This seal closes the gap between an autoclave's flat lid and its chamber's rim. The lid is shut by one hand and held only by friction in its hinges until the lock's bolts are in. I estimate that hold at 31 N at the lid's centre, so the seal must push back with less.

Datum is the lid's underside, on the chamber's axis. The lid has a dovetail groove 5 mm deep. Its mouth runs from 194 to 201 mm radius, and its floor is 1 mm wider on each side. The rim's sealing face is flat from 186 to 202 mm radius and lies 3 mm below the lid when shut. Steam then lifts the lid by up to 0.35 mm.

The seal must hold saturated steam at 134 °C, which is 0.20 MPa above the air outside, and up to 0.255 MPa, where the safety valve opens and the steam is at about 140 °C. In the water test it must hold 0.38 MPa. It also meets water and ethanol, is wiped clean in place, and can be changed without glue. 400 a year.

A flat gasket squeezed at 5 N per mm would push back with 5 × 2π × 197.5 = 6.2 kN. With 31 N available, steam has to do the pressing. So I use a thin lip that points inward: steam gets over it and presses it onto the rim.

Silicone stays soft at 140 °C and stands steam and ethanol. The ring is compression moulded in one piece, with the parting line off the lip's sealing face.

The lip is about 1.2 mm thick, and its bead touches at 188 mm radius. Free, it hangs 4.2 mm below the lid, so shutting bends it 1.2 mm. I estimate 18 N for that, still to be tested. With the lid lifted 0.35 mm it stays bent by 0.85 mm.

Outside the lip, a 2 mm thick body covers the groove's mouth and leaves 1 mm to the rim. The foot is forked: its two legs close to pass the 7 mm mouth, then spring into the dovetail and hold without glue. They fill about two thirds of the groove, which leaves room for the rubber to swell.

CAD program (CadQuery, mm):

```python
"""Gasket."""

import cadquery as cq

GROOVE_IN = 194
GROOVE_OUT = 201

GASKET = [(GROOVE_OUT + 1.5, -2), (GROOVE_OUT + 1.5, 0), (GROOVE_OUT + 0.4, 0), (GROOVE_OUT + 1.2, 4.6), (GROOVE_OUT - 0.8, 4.6), (GROOVE_OUT - 2, 1.6),
          (GROOVE_IN + 2, 1.6), (GROOVE_IN + 0.8, 4.6), (GROOVE_IN - 1.2, 4.6), (GROOVE_IN - 0.4, 0), (GROOVE_IN - 1.5, 0),
          (187.5, -2.6), (187.9, -4.2), (188.3, -4.2), (188.9, -3.2), (GROOVE_IN - 1.5, -1.4), (GROOVE_IN + 1, -2)]

result = cq.Workplane("XZ").polyline(GASKET).close().revolve(360, (0, 0), (0, 1))
```
